- What it does: a gearmotor with a bevel pinion is screwed into a robot's wrist casting. This part lies under its mounting plate and sets how deep the pinion meshes; 1 mm of thickness changes the backlash by 0.14 mm.
- Datum: the gearmotor's axis.
- The reducer's body, 108 mm in diameter, passes through the part.
- Four M8 screws pass through it on a 130 mm circle, 90° apart, with about 18 kN each.
- The casting's machined seat is a ring 114 mm across with four round pads, 30 mm in diameter, centred on a 120 mm circle in line with the screws. Stay on the seat.
- Thickness: 1.7 to 2.3 mm, found when the gears are meshed on the bench. The pinion must stay square to its axis.
- Grease and oil mist.
- 300 a year.

Two demands shape this part: a thickness that is known only at assembly, and a pinion that must not tilt. Four loose washers could differ from each other. One piece with four pads is ground in a single setting, so all the pads come out equally thick.

The outline follows the seat: a ring 113 mm across with four 28 mm lobes round the screws, 0.5 to 1 mm inside the machined edge. The bore is 108.4 mm and clears the reducer's body. The ring between the lobes is only 2.3 mm wide; it mainly holds them together.

Each lobe keeps about 410 mm² round its 9 mm hole. The mounting plate, 110 mm square with 14 mm corner radii, ends 2 mm short of the lobe's tip and covers about 360 mm² of it, so 18 kN presses it with about 50 MPa. DC01 bears that. The blank is laser-cut from 2.66 mm sheet, which leaves at least 0.36 mm to grind off the two faces. It is drawn at 2 mm, the middle of the range.

The part in CadQuery (millimetres):

```python
"""Mesh spacer."""

import cadquery as cq

CLEAR = {4: 4.5, 5: 5.5, 6: 6.6, 8: 9, 10: 11, 12: 13.5, 16: 17.5, 24: 25}
SPACER_T = 2
SMALL_BOLTS = 65

lugs = cq.Workplane("XY").polarArray(60, 45, 360, 4).circle(14).extrude(SPACER_T)

spacer = (
    cq.Workplane("XY")
    .circle(56.5)
    .extrude(SPACER_T)
    .union(lugs)
    .faces(">Z")
    .workplane(origin=(0, 0, 0))
    .hole(2 * 54.2)
    .polarArray(SMALL_BOLTS, 45, 360, 4)
    .hole(CLEAR[8])
)

result = spacer
```
